In a small grease gear pump this plate closes the gears' upper side, carries their bearings and leads grease at up to 4.0 MPa into a 41 mm aluminium column above; 8,000 are needed a year. Seen from above, with the drive shaft as centre and the gear side as zero height, the idler's 4 x 16 mm pin stands at 8.5 mm, 205°, the suction passage at 5.8 mm, 248°, and the column's 7 mm pressure bore at 13.4 mm, 135°, while M4 screws at 55°, 175°, 235° and 355° and 3 mm dowels at 93° and 273° lie on a 15 mm radius. The shaft is 3.96 mm thick, runs in a 4 x 8 x 8 mm bush and steps up to 6 mm at 12 mm height, below a seal chamber 14 mm wide in the column; the gears have module 0.5, 17 teeth, a 20° pressure angle and only 0.03 mm of total face play.

The gears seal against this plate by clearance alone, so its face must be hard-wearing and ground flat. Nearly all its holes run straight through, which suits pressed and sintered steel. The bush's bore and the O-ring seat are machined afterwards.

The 15 mm thickness is a 4 mm floor, the 8 mm bush and 3 mm for the shaft's step. Holes of 3.98 and 2.98 mm grip the idler's pin and the dowels.

Pressure leaves through a 4 mm hole. Around it, a seat 10 mm wide and 1.15 mm deep squeezes a 1.5 mm O-ring by 23 %. What leaks past the bush returns from the seal chamber through a 2 mm hole to the suction side, so the shaft seal sees no pressure.

Two grooves 0.5 mm deep release grease trapped between meshing teeth. The land between them is 1.4 mm, or 1.4 / cos 20° = 1.49 mm along the line of action. Tooth contacts follow every 1.48 mm, so one always seals.

The model, in OpenSCAD:

```openscad
// Port plate.

$fn = 96;

SCREW_HOLE = 4.5;  // for M4
GALLERY_Y = 16.5;
FINE_STOCK = 0.1;
AXIS_Y = 7;
PUMP_D = 41;
RISER = [AXIS_Y - GALLERY_Y, GALLERY_Y - AXIS_Y];
LOWER_BUSH = [4, 8, 8];
PORT_T = 15;
MODULE = 0.5;
TEETH = 17;
IDLER_ANGLE = 205;
CENTRES = MODULE * TEETH;
IDLER = polar(CENTRES, IDLER_ANGLE);
MESH = polar(CENTRES / 2, IDLER_ANGLE);
PUMP_SCREWS = [for (a = [30, 150, 210, 330]) polar(15, IDLER_ANGLE + a)];
DOWELS = [for (a = [68, 248]) polar(15, IDLER_ANGLE + a)];
DOWEL_D = 3;
PIN_D = 4;
TIGHT = 0.02;
CHANNEL_W = 4;
BUSH_DEPTH = 11;
O_RING_SEAT = 10;
O_RING_DEPTH = 1.15;
SEAL_DRAIN = polar(6.3, IDLER_ANGLE + 43);
TRAP_LAND = 1.4;
TRAP_GROOVE = [3, 1.5, 0.5];
JOURNAL_D = 3.96;
eps = 0.01;

function polar(radius, angle) = radius * [cos(angle), sin(angle)];

module plate_outline() {
    difference() {
        circle(d = PUMP_D);
        for (p = PUMP_SCREWS) translate(p) circle(d = SCREW_HOLE);
    }
}

module port_plate_outline() {
    difference() {
        plate_outline();
        circle(r = JOURNAL_D / 2 + 0.2);
        translate(RISER) circle(d = CHANNEL_W);
        translate(SEAL_DRAIN) circle(r = 1);  // leads what leaks past the bush back to the suction side
        translate(IDLER) circle(d = PIN_D - TIGHT);
        for (p = DOWELS) translate(p) circle(d = DOWEL_D - TIGHT);
    }
}

// They let out the grease that is shut in between meshing teeth; one pair of teeth always seals on the land.
module trap_grooves() {
    length = TRAP_GROOVE[0];
    width = TRAP_GROOVE[1];
    depth = TRAP_GROOVE[2];
    translate(MESH) rotate(IDLER_ANGLE + 90)
        for (side = [-1, 1])
            translate([side * (TRAP_LAND + length) / 2 - length / 2, -width / 2, -FINE_STOCK])
                cube([length, width, depth + FINE_STOCK]);
}

difference() {
    linear_extrude(PORT_T) port_plate_outline();
    trap_grooves();
    translate([0, 0, PORT_T - BUSH_DEPTH])
        cylinder(d = LOWER_BUSH[1], h = BUSH_DEPTH + eps);
    translate([RISER[0], RISER[1], PORT_T - O_RING_DEPTH])
        cylinder(d = O_RING_SEAT, h = O_RING_DEPTH + eps);
}
```
